A hose retractor in plastic shells stands over a robot's forearm, and this piece carries it on two posts. From the front end of its long leg, x forward, the shells' M6 screws come down at (−80, ±58), (−220, ±58), (−320, ±58), (−510, ±58), (−548, −165), (−548, −255), (−595, −75), (−595, −135) and (−630, −105). They reach 6 mm below the shells' flat underside. The posts are steel tubes 50.8 mm square, centred at (−302, −55) and (−11, −55), and are welded on from below. The retractor's spring pulls with up to 210 N, and the arm swings fast. Produce 60 a year.

Thirteen screws and two posts lie in one plane, so a flat plate does the job. It is laser-cut from S235, which welds to the posts, and then tapped.

The 7.94 mm thickness lets the M6 screws hold over their full 6 mm without nuts underneath. The outline, 680 by 334 mm, follows the retractor's J shape: a broad strip under the long leg, a wider tail under the bend, and a tongue, narrowing from 135 to 50 mm, out to the two screws of the short leg. Leaving out the rest keeps it to 119,130 mm² × 7.94 mm, or 7.4 kg, which matters on a moving forearm. The screws nearest an edge are 10 mm from it.

The plate runs on past the end of the long leg, to x = 20, because the front post reaches to about x = 15. The post is a hollow tube with a 3.2 mm wall, and its front wall would lie wholly beyond a plate that ended with the leg at x = 0: that wall would get no weld, and cutting water could run into the open tube. The extra 20 mm close the tube, leave 5 mm in front of it for a weld all round, and cost 0.14 kg.

The model, in build123d:

```python
"""Retractor rail."""

from functools import cache
from typing import NamedTuple
from build123d import *

NORMAL = {"+X": (1, 0, 0), "-X": (-1, 0, 0), "+Y": (0, 1, 0), "-Y": (0, -1, 0), "+Z": (0, 0, 1), "-Z": (0, 0, -1)}
PITCH = {3: 0.5, 4: 0.7, 5: 0.8, 6: 1, 8: 1.25, 10: 1.5, 12: 1.75, 16: 2, 20: 2.5, 24: 3}
TAP_DRILL = {3: 2.5, 4: 3.3, 5: 4.2, 6: 5, 8: 6.8, 10: 8.5, 12: 10.2, 16: 14, 20: 17.5, 24: 21}


def corners(u, v, centre=(0, 0)):
    return tuple((centre[0] + a * u, centre[1] + b * v) for a, b in ((1, 1), (-1, 1), (-1, -1), (1, -1)))


def spot(way, at, point=(0, 0)):
    """The plane that looks along way, at that coordinate; point holds the two other coordinates in the order x, y, z."""
    k = "XYZ".index(way[1])
    origin = (*point[:k], at, *point[k:])
    return Plane(origin, x_dir=(0, 1, 0) if way[1] == "X" else (1, 0, 0), z_dir=NORMAL[way])


def rounded_wire(points, radius):
    wire = Wire.make_polygon(points)
    return wire.fillet_2d(radius, wire.vertices()) if radius else wire


class Holes(NamedTuple):
    """Drilled from the face at that coordinate. kind: "clear", "ream" or "tap" (d is the thread); head: a counterbore; sink: a countersink;
    fine: the pitch of a fine thread; passage: how deep the tap's drill goes on; turn: the whole pattern is turned so far about z."""
    way: str
    at: float
    points: tuple
    d: float
    depth: float
    kind: str = "clear"
    through: bool = True
    head: tuple = ()
    sink: float = 0
    fine: float = 0
    passage: float = 0
    turn: float = 0

    @property
    def pitch(self):
        return self.fine or PITCH[self.d]

    @property
    def core(self):
        if self.kind == "tap":
            return self.d - self.fine if self.fine else TAP_DRILL[self.d]
        return self.d - 0.3 if self.kind == "ream" else self.d

    @property
    def drilled(self):
        if self.through or self.kind == "clear":
            return self.depth
        return self.passage or self.depth + (3 * self.pitch if self.kind == "tap" else 0.5)

    @property
    def point(self):
        """The drill's point, where it is drawn: under a pin."""
        return 0.3 * self.core if self.kind == "ream" and not self.through else 0

    def places(self, lift=0):
        return [Rot(0, 0, self.turn) * spot(self.way, self.at, p).offset(lift).location for p in self.points]

    def solids(self):
        line = [(0, 0), (self.d / 2, 0)]
        if self.head:
            line = [(0, 0), (self.head[0] / 2, 0), (self.head[0] / 2, -self.head[1]), (self.d / 2, -self.head[1])]
        if self.sink:
            line = [(0, 0), (self.sink / 2, 0), (self.d / 2, (self.d - self.sink) / 2)]
        line.append((self.d / 2, -self.depth))
        if self.drilled > self.depth:
            line += [(self.core / 2, -self.depth), (self.core / 2, -self.drilled)]
        one = spun([*line, (0, -self.drilled - self.point)])
        return [place * one for place in self.places()]

    def threads(self):
        return [{"male": False, "d": self.d, "pitch": self.pitch, "from": xyz(a), "to": xyz(b)} for a, b in zip(self.places(), self.places(-self.depth))]


def half_section(points):
    return Face(Wire.make_polygon([(r, 0, z) for r, z in points]))


def spun(points):
    return Solid.revolve(half_section(points), 360, Axis.Z)


def machine(*features):
    """Takes the features out of the piece that is being built."""
    for feature in features:
        add(feature.solids(), mode=Mode.SUBTRACT)


def xyz(place):
    return [round(v, 4) for v in place.position]


@cache
def make_plate(outline, thickness, *features):
    """A flat piece on z = 0, cut to the face that the function outline gives."""
    with BuildPart() as plate:
        extrude(outline(), thickness, dir=(0, 0, 1))
        machine(*features)
    return plate.part


LEG_GAP = 210
RAIL_T = 7.94
BOW_X = -575
LEG_SCREWS = {"front": corners(70, 58, (-150, 0)), "rear": corners(95, 58, (-415, 0)), "inlet": ((-548, -45), (-548, 45))}
BOW_SCREWS = ((-20, -30), (-20, 30), (-55, 0))
RAIL_SCREWS = (*LEG_SCREWS["front"], *LEG_SCREWS["rear"], *((x, y - LEG_GAP) for x, y in LEG_SCREWS["inlet"]), *((x + BOW_X, y - LEG_GAP / 2) for x, y in BOW_SCREWS))
RAIL_HOLES = Holes("+Z", RAIL_T, RAIL_SCREWS, 6, RAIL_T, "tap")


def rail_outline():
    """Runs on past the long leg's end, so that it closes the front post and leaves room for its weld."""
    return Face(rounded_wire([(-660, -170), (-575, -LEG_GAP - 56), (-525, -LEG_GAP - 56), (-525, -150), (-440, -90), (20, -90), (20, -20), (-60, 68), (-530, 68), (-660, -40)], 10))


result = make_plate(rail_outline, RAIL_T, RAIL_HOLES)
```
